A laboratory enclosure needs one pull handle for its lid and all its small doors, some of which are worked from inside with thick latex gloves.

- It mounts on a flat aluminium face, on two M4 screws 96 mm apart.
- The screws come from behind and stand 6.5 mm proud of the face.
- At least 20 mm of finger room beneath the grip.
- Highest pull: 70 N, on the lid.
- Some handles live in dry nitrogen, others in room air; -20 to +70 °C.
- 700 a year.

Seven hundred simple bows a year suit bent rod: mild steel, 8 mm thick, tapped and painted black against rust.

The centreline stands 28 mm off the face, which leaves 24 mm beneath the grip and 88 mm between the legs, enough for gloved fingers. Each bend has a 12 mm centreline radius, or 8 mm inside. That equals the rod's diameter, so it bends without flattening badly.

The ends take M4 threads 8 mm deep, which is more than the 6.5 mm of screw. The core hole runs on to 11 mm and stops within the 16 mm straight leg, before the bend. Around the thread 2 mm of steel remains.

Taken as a simple beam, the grip sees 70 × 96 / 4 = 1680 N mm. Over a section modulus of 50 mm³ that makes 34 MPa, far below the 235 MPa yield. Finger room and the tapped ends set the size, not strength.

The part in CadQuery (millimetres):

```python
"""Handle."""

import cadquery as cq

HANDLE_PITCH, HANDLE_D, HANDLE_H, HANDLE_R, HANDLE_TAP = 96, 8, 28, 12, 8
CORE_M4, TAP_RUNOUT = 3.3, 3

ends = (-HANDLE_PITCH / 2, HANDLE_PITCH / 2)
path = (
    cq.Workplane("XZ")
    .moveTo(ends[0], 0)
    .lineTo(ends[0], HANDLE_H - HANDLE_R)
    .tangentArcPoint((ends[0] + HANDLE_R, HANDLE_H), relative=False)
    .lineTo(ends[1] - HANDLE_R, HANDLE_H)
    .tangentArcPoint((ends[1], HANDLE_H - HANDLE_R), relative=False)
    .lineTo(ends[1], 0)
)
handle = cq.Workplane("XY", origin=(ends[0], 0, 0)).circle(HANDLE_D / 2).sweep(path)

depth = HANDLE_TAP + TAP_RUNOUT
tapped_hole = (
    cq.Workplane("XZ")
    .polyline([
        (0, 0),
        (2, 0),  # M4
        (2, HANDLE_TAP),
        (CORE_M4 / 2, HANDLE_TAP),
        (CORE_M4 / 2, depth - 0.3 * CORE_M4),
        (0, depth),
    ])
    .close()
    .revolve(360, (0, 0, 0), (0, 1, 0))
)
for x in ends:
    handle = handle.cut(tapped_hole.translate((x, 0, 0)))

result = handle
```
